- Carries a planetary reducer with its motor, about 3 kg, in line with a valve shaft. One per valve, 200 a year.
- Datum: the shaft's axis and the face the reducer bolts to.
- Reducer: spigot 80 across and 10 long; flange 88 square; four M8 × 25 screws on 105, on the diagonals, which reach 12 past the flange.
- Behind it stand two upright bars, 20 wide and 115 high, centred 70 to each side. Each end has M8 threads 45 above and below the axis, 16 deep, and a 5 mm dowel level with the axis, which stands out 8. The bars end 20 from the datum face.
- A coupling 55 across comes to within 11 of the datum face.
- Peak torque: 90 N m. Surroundings: air, about 70 °C.
- Room: 180 by 140.

The plate has to turn one bolt pattern into another and keep the reducer on the shaft's axis. It is milled from 6061-T6, 160 × 118 × 20 mm, which covers the ends of both bars.

The 80 mm bore goes right through: the spigot fills the first 10 mm and the coupling turns in the rest. Spigot bore and dowel holes together set the alignment, so the screws have only to clamp.

The reducer's four M8 threads also run through. Their screws hold over 12 mm, 1.5 diameters, and 8.5 mm of metal stays between thread and bore. Each takes 90 N m / (4 × 52.5 mm) = 430 N of torque load.

The corner screws are sunk 8.5 mm, just below the face. With 11.5 mm left under the head, an M8 × 25, the same screw as the reducer's, reaches 13.5 mm into the bars.

The part in build123d (millimetres):

```python
"""Reducer plate."""

import math
from build123d import *

CLEAR = {3: 3.4, 5: 5.5, 6: 6.6, 8: 9}
COUNTERBORE = {6: 11, 8: 14}
DOWEL_D = 5
DOWEL_DEEP = 8.5
EDGE, REAM_STOCK = 0.5, 0.3
BOX_W = 160
BOX_H = 118
PLATE_X = 218
REDUCER_X = 238
SIDE_T = 20
SIDE_Y = (BOX_W - SIDE_T) / 2
SIDE_DOWELS = [(-SIDE_Y, 0), (SIDE_Y, 0)]  # one for each bar: they keep the reducer on the shaft's axis
PLATE_T = REDUCER_X - PLATE_X
PLATE_SCREW_Z = 45
PLATE_SINK = 8.5
REDUCER_BOLTS = 105
SPIGOT_D = 80
DOWN = (Align.CENTER, Align.CENTER, Align.MAX)


def on_circle(d, count):
    """Evenly spaced places that straddle the axes."""
    return [(d / 2 * math.cos(a), d / 2 * math.sin(a)) for a in (math.tau * (k + 0.5) / count for k in range(count))]


def reamed():
    """A blind dowel hole, down from z = 0."""
    with BuildPart(mode=Mode.PRIVATE) as hole:
        Cylinder(DOWEL_D / 2, DOWEL_DEEP, align=DOWN)
        Cylinder((DOWEL_D - REAM_STOCK) / 2, DOWEL_DEEP + 1, align=DOWN)
    return hole.part


seat = reamed()
with BuildPart() as plate:
    Box(BOX_W, BOX_H, PLATE_T, align=DOWN)
    Hole(SPIGOT_D / 2)
    chamfer(plate.edges().group_by(Axis.Z)[0] + plate.edges().group_by(Axis.Z)[-1], EDGE)
    with GridLocations(2 * SIDE_Y, 2 * PLATE_SCREW_Z, 2, 2):
        CounterBoreHole(CLEAR[8] / 2, COUNTERBORE[8] / 2, PLATE_SINK)
    with Locations(on_circle(REDUCER_BOLTS, 4)):
        Hole(8 / 2)
    with Locations(Pos(Z=-PLATE_T) * Rot(X=180)), Locations(SIDE_DOWELS):
        add(seat, mode=Mode.SUBTRACT)

result = plate.part
```
